The housing round a ceiling fan's electronics and upper motor rests on four M3 threaded spacers in a 48 × 33 mm rectangle about the axis; their tops are the datum. Below it lie a power supply 1.5 mm down with corners at a radius of 87 mm, a fixed plate 35 mm down that reaches 95.3 mm, a turning rotor 166 mm across from 44 mm down, and the tops of turning blades 98 mm down out to a radius of 200 mm, while a coupling with a cross pin that reaches 20.7 mm from the axis passes up through the middle, and the housing must lift off over it. A loose cover with a 70 mm mouth stands on top round the coupling, about 13 W of heat from the electronics must escape, an aerial lead leaves through a grommet for a 7 mm hole, and 30,000 visible housings a year are needed for dry rooms.

A plain cup, open downwards, can be lifted straight off. It is deep-drawn from 0.8 mm DC01 steel, then brushed and nickel-plated for looks.

The outside diameter of 203 mm leaves 5.4 mm round the fixed plate's corners. The wall ends 89 mm below the spacers' tops, so it hides the upper 45 mm of the rotor and stays about 9 mm above the blades.

The middle of the top is sunk by 4 mm. The loose cover stands in this dish and hides the four screws, which pass through 3.7 mm holes. The 44 mm centre hole clears the cross pin by 1.3 mm.

Twelve 7 mm holes on a radius of 88 mm let warm air out, while fresh air enters at the open bottom. One of them takes the aerial's grommet, so eleven stay open, about 420 mm² in all. Whether that is enough has to be measured.

CAD program (CadQuery, mm):

```python
"""Drum, drawn upside down: the outer face of its top lies on z = 0, its mouth faces up, and the spacers' tops meet it at z = 4.8."""

import cadquery as cq

DRUM_RIM = 127
DRUM_TOP = 221
SHEET = 0.8
SHELL_R = 3.2
DRUM_D = 203
DISH = 4
DISH_SLOPE = 7
DISH_R = 4
DRUM_DISH = 39
DRUM = [(0, DISH), (DRUM_DISH, DISH), (DRUM_DISH + DISH_SLOPE, 0), (DRUM_D / 2, 0), (DRUM_D / 2, DRUM_TOP - DRUM_RIM)]
DRUM_HOLE = 44
VENT_R = 88
VENT_D = 7
VENTS = 12
DRUM_SCREWS = (48, 33)
LOOSE_M3 = 3.7

drum = (
    cq.Workplane("XZ")
    .polyline([*DRUM, (0, DRUM_TOP - DRUM_RIM)])
    .close()
    .revolve(360, (0, 0, 0), (0, 1, 0))
    .faces("%CONE")
    .edges("%CIRCLE")
    .fillet(DISH_R)
    .faces("<Z")
    .edges(cq.selectors.RadiusNthSelector(-1))
    .fillet(SHELL_R)
    .faces(">Z")
    .shell(-SHEET)
)

holes = (
    cq.Workplane("XY")
    .circle(DRUM_HOLE / 2)
    .rarray(*DRUM_SCREWS, 2, 2)
    .circle(LOOSE_M3 / 2)
    .polarArray(VENT_R, 0, 360, VENTS)
    .circle(VENT_D / 2)
    .extrude(2 * DISH, both=True)
)

result = drum.cut(holes)
```
